Customers screw their rod eye into this piece, at the tip of an actuator's hollow rod. Take the face towards the eye as datum.

The eye has a male M20 x 1.5 thread and enters up to 30 mm. The rod is 40 mm in diameter, with a female M30 x 1.5 thread 33 mm deep, and its end lies 21 mm behind the datum. A loose collar, 40 mm outside, 30.1 mm bore and 13 mm long, is to be clamped against the rod's end. Thrust reaches 11.7 kN in both directions, with 500 N from the side at the datum. The piece is tightened to 60 N·m, and customers must be able to hold it with a common spanner while they tighten the eye. Damp hall air; 400 a year.

With the rod 21 mm back and a 13 mm collar between, the head is 8 mm thick. It is 40 mm round, like rod and collar, with six flats of 36 mm milled on it for a spanner.

The shank is M30 x 1.5 and the whole piece 52 mm long, so 31 mm of it enters the rod. The thread's relief spans 18.5 to 21.5 mm, so the thread starts just inside the rod and the head can pull the collar tight.

That relief is the weak section, because the M20 thread runs inside it: 27.6 mm outside and 20 mm inside leave 284 mm², or 41 MPa at peak thrust. The side load adds about 7. In 42CrMo4 that is easy work for a load that reverses every stroke.

The M20 thread is 30 mm deep and blind, so the rod's bore stays closed. Turned from bar, then blackened.

The part in FreeCAD (millimetres):

```python
"""Rod end."""

import FreeCAD as App
import Part
from FreeCAD import Vector
from math import cos, radians, sin, tan

EDGE = 0.5
FINE = 1.5                       # pitch of the threads in the thrust path
RELIEF_W, RELIEF_DEPTH = 3, 1.2  # run-out of those threads
RUN_OUT = 2                      # pitches by which a tap drill goes past the thread
DRILL_ANGLE = 140
ROD_D = 40
ROD_END_HEAD = 8
ROD_END_L = 52
ROD_END_FLATS = 36
LOAD_THREAD, LOAD_THREAD_L = 20, 30     # M20 x 1.5 for a male rod eye, ISO 12240-4
END_THREAD = 30
COLLAR_L = 13


def revolved(points):
    """The solid of a closed section, given as points (r, z), turned about Z."""
    section = [Vector(0, r, z) for r, z in points]
    face = Part.Face(Part.makePolygon(section + section[:1]))
    return face.revolve(Vector(0, 0, 0), Vector(0, 0, 1), 360)


def drill_point(d):
    return d / 2 / tan(radians(DRILL_ANGLE / 2))


def tapped(d, depth, pitch, mouth):
    """The room of a blind tapped hole with a chamfered mouth, from z = 0 up."""
    drill = d - pitch
    drill_depth = depth + RUN_OUT * pitch
    return revolved([
        (0, 0),
        (d / 2 + mouth, 0),
        (d / 2, mouth),
        (d / 2, depth),
        (drill / 2, depth),
        (drill / 2, drill_depth),
        (0, drill_depth + drill_point(drill)),
    ])


relief_end = ROD_END_HEAD + COLLAR_L + EDGE
relief_start = relief_end - RELIEF_W
relief_r = END_THREAD / 2 - RELIEF_DEPTH

ROD_END_OUTSIDE = [
    (0, 0),
    (ROD_D / 2 - 0.8, 0),
    (ROD_D / 2, 0.8),
    (ROD_D / 2, ROD_END_HEAD - EDGE),
    (ROD_D / 2 - EDGE, ROD_END_HEAD),
    (END_THREAD / 2, ROD_END_HEAD),
    (END_THREAD / 2, relief_start),
    (relief_r, relief_start),
    (relief_r, relief_end),
    (END_THREAD / 2, relief_end),
    (END_THREAD / 2, ROD_END_L - 1),
    (END_THREAD / 2 - 1, ROD_END_L),
    (0, ROD_END_L),
]

corner_r = ROD_END_FLATS / 2 / cos(radians(30))
corners = [Vector(corner_r * cos(radians(a)), corner_r * sin(radians(a)), 0) for a in range(0, 360, 60)]
hexagon = Part.Face(Part.makePolygon(corners + corners[:1])).extrude(Vector(0, 0, ROD_END_L))

end = revolved(ROD_END_OUTSIDE).common(hexagon)
end = end.cut(tapped(LOAD_THREAD, LOAD_THREAD_L, FINE, 1))

result = end
Part.show(result)
```
